The painter narrows a spray gun's fan with a knob on its side. This spindle, under the knob, throttles the air; 8,000 a year.

Datum is the inner end of the brass valve body it screws through, outwards positive. The body has an M8 x 0.75 thread from 0 to 8 mm, then a 6.8 mm bore to its outer end at 13 mm. The air seat is the sharp edge of a 4.5 mm hole, 4.9 mm inwards, in an 11 mm port.

From shut to fully open takes at most three turns, and fully open should hardly throttle the hole. The spindle can't be allowed to unscrew out of the gun under 7 bar. It must seal and hold its setting against vibration.

The knob has a slot 5.3 mm wide and 2.2 mm deep, and an M3 countersunk screw that enters the spindle by 3.9 mm. The knob mustn't touch the body when shut.

Three turns of a 0.75 mm thread allow 2.25 mm; I use 2 mm, or 2.7 turns. A 90° cone lifted that far opens about 16.8 mm², more than the hole's 15.9 mm².

The spindle goes in from the inner end. Its 8.8 mm head is wider than the thread, so it stops against the valve body and can't be unscrewed outwards. A relief behind the head lets it sit flat.

A 1 mm O-ring in a 5.2 mm groove is squeezed by 20% in the 6.8 mm bore. It seals, and its friction holds the setting. The groove, at 10.5 mm, stays in the plain bore at both ends of travel.

The outer end has two flats 5.24 mm apart for the knob's slot, and an M3 thread 4.8 mm deep. It ends at 17.7 mm, so the knob clears the body by 0.5 mm when shut. The material is C360 brass, turned and left bare.

The model, in FreeCAD:

```python
"""Fan spindle."""

import math
import FreeCAD as App
import Part
from FreeCAD import Vector

VALVE_LIFT = 2
PORT_DEPTH = 7.5
FAN_SEAT = 12.4
FAN_SEAT_D = 4.5
SPINDLE_D = 6.74
SPINDLE_GROOVE = 10.5
SPINDLE_ROOT = 5.2


def turned(points):
    """Revolve a closed (radius, z) profile about the Z axis."""
    wire = Part.makePolygon([Vector(r, 0, z) for r, z in points + points[:1]])
    return Part.Face(wire).revolve(Vector(0, 0, 0), Vector(0, 0, 1), 360)


def spindle(seat, seat_d, head, end):
    """A cone that meets its seat after VALVE_LIFT, a head that stops on the valve body, a fine M8 thread and an O-ring groove."""
    touch = PORT_DEPTH + VALVE_LIFT - seat
    outside = [
        (touch - 0.8, seat_d - 1.6),
        (touch + (head - seat_d) / 2, head),
        (0, head),
        (0, 7),
        (1.3, 7),
        (1.3, 8),
        (5.3, 8),
        (5.9, SPINDLE_D),
        (SPINDLE_GROOVE, SPINDLE_D),
        (SPINDLE_GROOVE, SPINDLE_ROOT),
        (SPINDLE_GROOVE + 1.3, SPINDLE_ROOT),
        (SPINDLE_GROOVE + 1.3, SPINDLE_D),
        (end, SPINDLE_D),
    ]
    points = [(0, touch - 0.8), *[(d / 2, z) for z, d in outside], (0, end)]
    return turned(points)


FAN_END, SCREW_DEPTH = 17.7, 4.8           # the screw's hole ends short of the O-ring groove, but for its drill point
TONGUE = 5.3
TONGUE_PLAY = 0.06
TONGUE_DEPTH = 2.2
FAN_SPINDLE = spindle(FAN_SEAT, FAN_SEAT_D, 8.8, FAN_END)
SCREW_HOLE = turned([
    (0, 1),
    (3 / 2, 1),
    (3 / 2, -SCREW_DEPTH),
    (2.5 / 2, -SCREW_DEPTH),
    (2.5 / 2, -SCREW_DEPTH - 0.9),
    (0, -SCREW_DEPTH - 0.9 - 2.5 / 2 * math.tan(math.radians(90 - 118 / 2))),
]).translated(Vector(0, 0, FAN_END))


def flats(across, start, end):
    return [
        Part.makeBox(20, 5, end - start, Vector(-10, y, start))
        for y in (across / 2, -across / 2 - 5)
    ]


result = FAN_SPINDLE.cut(SCREW_HOLE)
for flat in flats(TONGUE - TONGUE_PLAY, FAN_END - TONGUE_DEPTH - 0.2, FAN_END):
    result = result.cut(flat)
result = result.removeSplitter()
Part.show(result)
```
